Children hold a walking robot's legs while its motor runs. To save the gears, the first wheel after the motor must let go above a set torque and take hold again by itself.

What it works with:
- A notched acetal drum, 5.6 mm in diameter and 3 mm long, with a gear's end face as a shoulder. The drum has six notches 0.35 mm deep, with a 0.4 mm wide floor and 45 degree ramps.
- A support face 3.2 mm from that shoulder.
- The motor's pinion: module 0.6, 10 teeth, 20 degrees, profile shift +0.3, with its axis 13.9 mm from the drum's. The ratio is 3.6:1.

What it must do:
- Carry 13 N mm without slipping.
- Slip below 25 N mm, equally in both directions.
- Run at about 2,200 rpm in grease.

200,000 a year, at toy cost: separate springs are unwelcome.

I build the spring into the wheel: two arms, cut free by slots in the web, press their noses into the drum's notches. Acetal is springy and runs well as a gear, so a single moulding is enough.

The ratio gives 36 teeth, 3 mm wide. Each arm is 1.2 mm thick and bends over 7.2 mm. When a nose rides out by 0.35 mm, the strain is 3 x 1.2 x 0.35 / (2 x 7.2²) = 1.2%, which acetal stands repeatedly. With a modulus of 2,600 MPa each nose presses with about 3.2 N. On 45 degree ramps at a radius of 2.7 mm, two noses hold about 17 N mm before friction. Friction f raises this by (1 + f) / (1 - f): to about 21 N mm at 0.1, as in grease, but to about 26 N mm at 0.2. So the slip torque lies inside the window only while the ramps stay greased. It still has to be tested.

Both arms point the same way across the wheel. In either direction one leads and the other trails, so it slips equally both ways. A longer arm would be softer, but only about 1.2 mm of rim is left under the teeth at the slots' corners.

The part in CadQuery (millimetres):

```python
"""Walk clutch."""

import math
import cadquery as cq

WALK_M = 0.6
WHEEL_TEETH = 36
SHIFT = 0.3
THINNING = 0.05
WALK_FACE = 3
CLUTCH_R = 2.8
NOTCH_DEPTH = 0.35
CLUTCH_SLOT = 0.9
WALK_ARM = (7.2, 1.2)


def toothing(module, count, shift):
    """An involute gear's outline, 20 degrees, with a tooth on +x."""
    pitch, angle = module * count / 2, math.radians(20)
    base, tip, root = pitch * math.cos(angle), pitch + module * (shift + 1), pitch + module * (shift - 1.25)

    def involute(a):
        return math.tan(a) - a

    def half(r):
        return (math.pi / 2 + 2 * shift * math.tan(angle)) / count - THINNING / (2 * pitch) + involute(angle) - involute(math.acos(min(base / r, 1)))

    def at(r, side, tooth):
        a = 2 * math.pi * tooth / count + side * half(r)
        return r * math.cos(a), r * math.sin(a)

    middle = (base + tip) / 2
    outline = cq.Workplane("XY").moveTo(*at(root, -1, 0))
    for k in range(count):
        outline = (
            outline.lineTo(*at(base, -1, k))
            .threePointArc(at(middle, -1, k), at(tip, -1, k))
            .lineTo(*at(tip, 1, k))
            .threePointArc(at(middle, 1, k), at(base, 1, k))
            .lineTo(*at(root, 1, k))
            .lineTo(*at(root, -1, k + 1))
        )
    return outline.close()


def notch(out):
    """A ramp of 45 degrees on each side, from the clutch's drum out to this radius, on +y."""
    foot = CLUTCH_R - NOTCH_DEPTH
    return [(-0.2, foot), (0.2, foot), (0.2 + out - foot, out), (foot - 0.2 - out, out)]


def clutch_wheel(module, face, length, thickness):
    inner, tip = CLUTCH_R + 0.15, 1
    outer = inner + thickness
    slot = (
        cq.Workplane("XY")
        .polyline([
            (-length, inner - CLUTCH_SLOT), (tip + CLUTCH_SLOT, inner - CLUTCH_SLOT),
            (tip + CLUTCH_SLOT, outer + CLUTCH_SLOT), (-length, outer + CLUTCH_SLOT),
            (-length, outer), (tip, outer), (tip, inner), (-length, inner),
        ])
        .close()
        .extrude(face)
        .edges("|Z and (<X or (>X and >Y))")
        .fillet(0.4)
    )
    ramp = cq.Workplane("XY").polyline(notch(inner + 0.1)).close().extrude(face)
    bore = cq.Workplane("XY").circle(CLUTCH_R + 0.1).extrude(face)
    return (
        toothing(module, WHEEL_TEETH, -SHIFT)
        .extrude(face)
        .cut(bore)
        .cut(slot)
        .cut(slot.mirror("XZ"))
        .union(ramp)
        .union(ramp.mirror("XZ"))
    )


result = clutch_wheel(WALK_M, WALK_FACE, *WALK_ARM)
```
